- Datum: x from the battery module's middle, y back from the front plate's rear face, z up from the underside.
- It joins the first cell's minus pole to the module's minus terminal and carries 180 A, at 2.5 A/mm² or less between joints.
- Pole: aluminium, 16 mm across, top at (49.5, 120, 212.7).
- The cells' aluminium end plate stands before the pole, at y 53.7 to 83.7; between x −110 and 110 its top is at z 198.5.
- Terminal: a copper link or lug is clamped on a face at y −26 by an M8 bolt from the front, at x −115.5, z 96. No access behind.
- It leaves through a plastic sleeve, 24.6 wide and 33.6 high inside, centred on x −115.5, z 101.5.
- A plastic clip steadies it at x −115.5, z 141 to 208, on a front face at y 18.
- A plus conductor lies behind, front face at y 38; lid at z 226.5. Keep 8 mm of air to bare metal (934 V).
- 32,000 a year, indoors at 35 °C.

Pole and terminal are 165 mm apart sideways, and the terminal needs a thread that works without a spanner behind it.

The bar is stamped from 4 mm aluminium 1350, so it can be welded to the aluminium pole, and nickel-plated for the joint with copper. It is 24 mm wide: 180 / 96 mm² = 1.9 A/mm². The long sideways run stands on edge behind the front plate, 16 mm clear of the plus conductor. Because it lies in the same plane as the two legs, it is simply part of the flat blank, and every fold is parallel to it.

The left leg drops to z 116, turns out through the top of the sleeve and folds down again as the terminal. That end is 24 × 33 mm, which leaves 0.3 mm all round in the sleeve. Its 10.5 mm hole takes a pressed-in M8 nut, which holds itself while the bolt is tightened from the front.

CAD program (FreeCAD, mm):

```python
"""Minus lead bar."""

import FreeCAD as App
import Part
from FreeCAD import Vector

SIDES = (-1, 1)
TRAY_T = 2
BEAD_H = 3
CELL_H = 204.6
POLE_PITCH = 123
POLE_H = 2.6
CELLS_IN_ROW, CELL_PITCH, ROW_X, BLOCK_Y = 8, 78, 111, 393
LINER_T = 0.5
CELL_Y = [BLOCK_Y + (k - (CELLS_IN_ROW - 1) / 2) * CELL_PITCH for k in range(CELLS_IN_ROW)]
LINER_Z = TRAY_T + BEAD_H
CELL_Z = LINER_Z + LINER_T
POLE_Z = CELL_Z + CELL_H + POLE_H
INNER_POLE_X = ROW_X - POLE_PITCH / 2
BAR_END = 15
WELD_HOLE = 4
LEAD_W, LEAD_T = 24, 4
LEAD_Y, LEAD_TOP = {"plus": 40, "minus": 20}, POLE_Z - LEAD_T - 0.5  # where they run across behind the front plate
PLATE_T = 2
TERMINAL_X = {"plus": -186, "minus": -115.5}
TERMINAL_Z = 96
TERMINAL_OUT = 24
PAD_UP, PAD_DOWN = 22, 11  # the lead bar's end, from its bolt
NUT_SHANK = 10.5
PAD_Y = -PLATE_T - TERMINAL_OUT


def strip(middle, t):
    """Section of sheet t thick along a middle line in (y, z), with the inside radius t at each square bend."""
    points = [Vector(0, y, z) for y, z in middle]
    ways = [(b - a).normalize() for a, b in zip(points, points[1:])]
    lefts = [Vector(0, -w.z, w.y) * (t / 2) for w in ways]
    reach = t + t / 2
    outlines = []
    for side in SIDES:
        edges = []
        at = points[0] + lefts[0] * side
        for k, corner in enumerate(points[1:-1]):
            centre = corner - ways[k] * reach + ways[k + 1] * reach
            start = corner - ways[k] * reach + lefts[k] * side
            edges.append(Part.LineSegment(at, start).toShape())
            at = corner + ways[k + 1] * reach + lefts[k + 1] * side
            middle_of_arc = centre + (corner - centre).normalize() * (start - centre).Length
            edges.append(Part.Arc(start, middle_of_arc, at).toShape())
        edges.append(Part.LineSegment(at, points[-1] + lefts[-1] * side).toShape())
        outlines.append(edges)
    first, last = [Part.LineSegment(points[k] - lefts[k], points[k] + lefts[k]).toShape() for k in (0, -1)]
    return Part.Face(Part.Wire([*outlines[0], last, *reversed(outlines[1]), first]))


def along_x(section, x0, x1):
    """Extrudes a section in (y, z) from x0 to x1."""
    return section.translated(Vector(x0, 0, 0)).extrude(Vector(x1 - x0, 0, 0))


def span(middle, size):
    return middle - size / 2, middle + size / 2


def block(xs, ys, zs):
    """A box between pairs of coordinates."""
    low = Vector(min(xs), min(ys), min(zs))
    return Part.makeBox(*(abs(b - a) for a, b in (xs, ys, zs)), low)


def pierce(piece, place, way, d, depth):
    """A round hole that reaches depth to both sides of a place."""
    return piece.cut(Part.makeCylinder(d / 2, 2 * depth, place - way * depth, way))


def round_corners(piece, corners, r):
    """Rounds the edges across the sheet that have their middles at the corners."""
    edges = [e for e in piece.Edges
             if any((e.CenterOfMass - corner).Length < 1e-3 for corner in corners)]
    return piece.makeFillet(r, edges)


def lead_bar(pole, from_x, x, down):
    """From a row's first pole over the end plate, across to x, and down through points (y, z)."""
    t, y, lane = LEAD_T, LEAD_Y[pole], (LEAD_TOP - LEAD_W, LEAD_TOP)
    end = (CELL_Y[0] + BAR_END, POLE_Z + t / 2)
    over = along_x(strip([end, (y, POLE_Z + t / 2), (y, lane[0])], t), *span(from_x, LEAD_W))
    across = block((x, from_x), span(y, t), lane)
    drop = along_x(strip([(y, lane[1]), *down], t), *span(x, LEAD_W))
    bar = over.fuse(across).fuse(drop).removeSplitter()

    corners = [Vector(side, *end) for side in span(from_x, LEAD_W)]
    corners += [Vector(side, *down[-1]) for side in span(x, LEAD_W)]
    corners += [
        Vector(from_x + LEAD_W / 2, y, lane[0]),
        Vector(x - LEAD_W / 2, y, lane[1]),
        Vector(x + LEAD_W / 2, y, lane[0]),  # the inside corner, where the bar turns down
    ]
    bar = round_corners(bar, corners, 3)
    return pierce(bar, Vector(from_x, CELL_Y[0], POLE_Z), Vector(0, 0, 1), WELD_HOLE, t)


def to_terminal(y):
    """A bar's way from y out through the front plate, and down as the terminal."""
    out, pad = TERMINAL_Z + PAD_UP - LEAD_T / 2, PAD_Y + LEAD_T / 2
    return [(y, out), (pad, out), (pad, TERMINAL_Z - PAD_DOWN)]


x = TERMINAL_X["minus"]
bar = lead_bar("minus", INNER_POLE_X, x, to_terminal(LEAD_Y["minus"]))
bar = pierce(bar, Vector(x, PAD_Y, TERMINAL_Z), Vector(0, 1, 0), NUT_SHANK, 2 * LEAD_T)

result = bar
Part.show(result)
```
